Inside the fill valve of a sealed SF6 breaker pole, a small poppet opens when a filling coupling is screwed on and shuts when it is removed. Its job is to hold 2.8 bar with almost no leakage until the outer cap is back on.

The valve's port is 6 mm across. Zero is the port's upper edge, from which a 90-degree cone widens to an 8 mm pocket above. The port's outer end is 9.85 mm below zero. The coupling's pin reaches 4.6 mm into it and must lift the poppet 2 mm.

The poppet carries a bought EPDM ring, 4 mm bore and 1.5 mm cord, which seals on the cone. A spring, 6.5 mm outside and 4.9 mm inside, stands on the poppet and presses it down with about 12 N; pole pressure helps. The spring needs centring. Gas must pass freely round the open poppet, both to evacuate and to fill.

We build 3,000 valves a year.

Only rubber should touch the seat, because a metal edge on the cone would hold the ring off it. The ring sits in a 1.5 mm wide neck between a 7 mm disc and a 5.6 mm lip. When shut, the disc stays about 0.5 mm clear of the cone and the lip hangs in the port with 0.2 mm all round.

The lip is just 0.8 mm long, so a 2 mm lift takes it right out of the port. Gas then flows round the disc, through 12 mm² in the 8 mm pocket.

A 2.5 mm stem ends 7.25 mm below the port's upper edge. The coupling's pin stops at 5.25 mm, which gives the 2 mm lift. Shut, the stem stays 2.6 mm inside the valve, safe from knocks.

Above the disc a 4.2 mm spigot reaches 4 mm into the spring and centres it.

Every surface is round about one axis, so the poppet is turned in one piece from brass C360.

The part in build123d (millimetres):

```python
"""Poppet, stem down. Zero here is the lip's upper face, 0.25 mm below the port's upper edge when shut."""

from build123d import *

POPPET_D = 7
POPPET_T = 2
POPPET_NECK = 1.5
POPPET_LIP_D, POPPET_LIP = 5.6, 0.8
STEM_D, STEM_L, SPIGOT_D, SPIGOT_L = 2.5, 7, 4.2, 4
SPRING_SEAT = POPPET_NECK + POPPET_T
ON_BASE = (Align.CENTER, Align.CENTER, Align.MIN)
HANGING = (Align.CENTER, Align.CENTER, Align.MAX)

with BuildPart() as poppet:
    Cylinder(STEM_D / 2, STEM_L, align=HANGING)
    Cylinder(POPPET_LIP_D / 2, POPPET_LIP, align=HANGING)
    Cylinder(SPIGOT_D / 2, SPRING_SEAT + SPIGOT_L, align=ON_BASE)
    with Locations((0, 0, POPPET_NECK)):
        Cylinder(POPPET_D / 2, POPPET_T, align=ON_BASE)

result = poppet.part
```
